- Job: close one side of a quadcopter's lower bay, let air reach the speed controllers inside, and be the landing gear on that side.
- Datum: x from the panel's middle, z up from the floor. The panel stands upright along x.
- Circuit board: z = 12 to 13.6. Two tongues of it, 6.4 mm long, stick out through the panel at x = ±7.4. Beyond x = ±25.6 the board is wider and crosses the panel's plane.
- Deck above: underside at z = 26.3, 1.5 mm thick, with slots for 8 mm tabs at x = ±18. It is screwed down stiffly beyond the tabs and can spring between them.
- Arm roots fill the plane beyond x = ±35.4 from z = 13.6 to 16.8, and hold the panel's ends against outward movement.
- Landing: 20 N sideways on one foot. The feet should be at least 80 mm apart along x.
- 6,000 a year.

The landing load settles the material: FR4, 1.6 mm, routed. Each skid sweeps down from a central arch to a foot near x = ±46, so the feet are about 92 mm apart. Its neck, under the notch that lets the board through, is 6.5 mm across. At 20 N it bends at 20 x 24.9 / (6.5 x 1.6² / 6) = 180 MPa of 400. The notch corner takes part of that margin, so the skid needs a test.

No screws are used. Two slots take the board's tongues, and two tabs reach 0.8 mm through the deck. Between the tabs the top edge is at z = 26.35, so the deck presses on it by 0.05 mm. Beyond them it drops 0.6 mm, clear of the deck where that is held stiff.

The ends stop at x = ±35, just short of the arms. Ten slanted vents, 2.2 mm wide, let air through. Round reliefs at the tabs' roots let the deck sit down fully.

The model, in CadQuery:

```python
"""Side panel, drawn lying flat: x from its middle, y up from the floor (the brief's z), z through its thickness."""

from math import atan2, degrees, dist, hypot
import cadquery as cq

PLATE_T, BOARD_T = 1.5, 1.6
ARM_T, PANEL_T = 3.2, 1.6
PLAY, END_PLAY = 0.05, 0.1  # a side, across and along every tab; slots are cut to the sheet as measured
PINCH = 0.05  # the top edge stands this much above the deck's underside, so that the deck's screws clamp the panel
TAB_PROUD = 0.8
RELIEF_D, RELIEF_INSET = 1.2, 0.35  # cutter reliefs at the roots of tabs
EYE_INSET = 0.7  # cutter reliefs at the ends of their slots
SKID_H = 12
SHORT_L = 9.5
BOARD_Z = SKID_H
ARM_Z = BOARD_Z + BOARD_T
SHORT_Z = ARM_Z + ARM_T
MIDDLE_Z = SHORT_Z + SHORT_L
LONG_Z = MIDDLE_Z + PLATE_T
SIDES = (1, -1)
PANEL_TAB_X, PANEL_TAB_L = 18, 8
TONGUE_X = 7.4
TONGUE_L = 6.4
PANEL_NOTCH_X = 25  # straddles the board's wing
PANEL_NOTCH_Z = BOARD_Z - 2 * PLAY  # its lower edge; the upper one is clamped down on the wing
PANEL_ARCH = [(12.8, 10.2, 1.1), (13.3, 8.7, 0.5), (44.5, 0, 4), (48.5, 0, 1.5)]
PANEL_HEEL = [(48.8, 3.5, 1.5), (37, PANEL_NOTCH_Z, 2)]  # back of the skid
PANEL_TOP = MIDDLE_Z + PINCH  # between the tabs, where the deck can spring
PANEL_END_Z = PANEL_TOP - 0.6  # beyond them the edge lies clear of the deck, which is screwed down stiff there
PANEL_END_X = 35  # behind the arm's shoulder, which keeps the skid from splaying
VENTS, VENT_PITCH, VENT_W, VENT_FOOT, VENT_HEAD = 5, 5.8, 2.2, (3.9, 16), (8.1, 23.1)


def whole(half):
    """Half an outline and its mirror image."""
    return half + [(-x, y, radius) for x, y, radius in half[::-1]]


def profile(corners):
    """A polygon with each corner (x, y, radius) rounded."""
    shape = cq.Workplane("XY").polyline([c[:2] for c in corners]).close().extrude(PANEL_T)
    for x, y, radius in corners:
        if radius:
            corner = cq.selectors.NearestToPointSelector((x, y, PANEL_T / 2))
            shape = shape.edges("|Z").edges(corner).fillet(radius)
    return shape


def slit(a, b, width):
    """A round-ended slot from one point to another."""
    return (
        cq.Workplane("XY")
        .center((a[0] + b[0]) / 2, (a[1] + b[1]) / 2)
        .slot2D(dist(a, b) + width, width, degrees(atan2(b[1] - a[1], b[0] - a[0])))
        .extrude(PANEL_T)
    )


def mortises(centres, length, thickness):
    """Slots for tabs of that section, with play; a round eye at each end clears the tab's corners."""
    between, width = length + 2 * (END_PLAY - EYE_INSET), thickness + 2 * PLAY
    eyes = (
        cq.Workplane("XY")
        .pushPoints([(x + side * between / 2, y) for x, y in centres for side in SIDES])
        .circle(hypot(EYE_INSET, width / 2))
        .extrude(PANEL_T)
    )
    return cq.Workplane("XY").pushPoints(centres).rect(between, width).extrude(PANEL_T).union(eyes)


def tab(x, length, root, tip):
    """Corners of a tab, from its +x side to its -x side."""
    return [(x + length / 2, root, 0), (x + length / 2, tip, 0.3), (x - length / 2, tip, 0.3), (x - length / 2, root, 0)]


notch = [(PANEL_NOTCH_X, PANEL_NOTCH_Z, 1), (PANEL_NOTCH_X, ARM_Z, 0.6)]
end = [(PANEL_END_X, ARM_Z, 0.5), (PANEL_END_X, PANEL_END_Z, 1), (PANEL_TAB_X + PANEL_TAB_L / 2, PANEL_END_Z, RELIEF_D / 2)]
edge = [*PANEL_ARCH, *PANEL_HEEL, *notch, *end, *tab(PANEL_TAB_X, PANEL_TAB_L, PANEL_TOP, LONG_Z + TAB_PROUD)[1:]]
panel = profile(whole(edge))
reliefs = (  # reliefs at the tabs' inner roots
    cq.Workplane("XY")
    .pushPoints([(side * (PANEL_TAB_X - PANEL_TAB_L / 2 - RELIEF_INSET), PANEL_TOP + RELIEF_INSET) for side in SIDES])
    .circle(RELIEF_D / 2)
    .extrude(PANEL_T)
)
panel = panel.cut(reliefs)
panel = panel.cut(mortises([(side * TONGUE_X, (PANEL_NOTCH_Z + ARM_Z) / 2) for side in SIDES], TONGUE_L, BOARD_T))
for k in range(VENTS):
    for side in SIDES:
        foot, head = [(side * (x + k * VENT_PITCH), y) for x, y in (VENT_FOOT, VENT_HEAD)]
        panel = panel.cut(slit(foot, head, VENT_W))

result = panel
```
